Rain must not creep between a robot's cover and the side rail on which it rests. The rail's top is a flange 330 mm long, flat for 15.5 mm inward from its outer edge before it bends down; the cover's lip comes to rest 1.5 mm above it on hard stops, and its screws stand 8 mm outside the flange's edge. The cover is taken off for service, and 120 of these seals are used each year.

A soft strip that stays on the rail is enough, because the hard stops, not the seal, carry the cover. Closed-cell foam 2 mm thick, which doesn't soak up water, is squeezed to 1.5 mm, a quarter of its height. That closes the joint without pushing the thin lip up between its screws.

The strip is 12 mm wide and flush with the flange's outer edge, so it ends 3.5 mm short of the bend and lies flat throughout. It runs the full 330 mm. As the screws pass outside it, it needs no holes. It is laser-cut from sheet as a plain rectangle and bonded to the rail, so it stays in place when the cover comes off.

CAD program (build123d, mm):

```python
"""Lip gasket. z = 0 is the top of the rail's flange; y runs outward from the robot's middle, and the flange's outer edge lies at y = 147."""

from math import radians, tan
from build123d import *

FLOOR_Z = 24
SHEET = 1.5
FLOOR_TOP = FLOOR_Z + SHEET
RAIL_X = 173.5
RAIL_TOP = 106.7
RAIL_OUT = 147
RAIL_LEAN = 6


def rail_end(z, x=RAIL_X):
    """How far from the rail's middle its leaning end lies at height z above the surface under the wheels, from which FLOOR_TOP and RAIL_TOP count too; x is that distance at the rail's foot."""
    return x - (z - FLOOR_TOP) * tan(radians(RAIL_LEAN))


def block(x, y, z, mode=Mode.ADD):
    """A box between two values on each axis."""
    with Locations((min(x), min(y), min(z))):
        Box(abs(x[1] - x[0]), abs(y[1] - y[0]), abs(z[1] - z[0]), align=Align.MIN, mode=mode)


GASKET_T, GASKET_W = 2, 12

with BuildPart() as gasket:
    block((-rail_end(RAIL_TOP), rail_end(RAIL_TOP)), (RAIL_OUT - GASKET_W, RAIL_OUT), (0, GASKET_T))

result = gasket.part
```
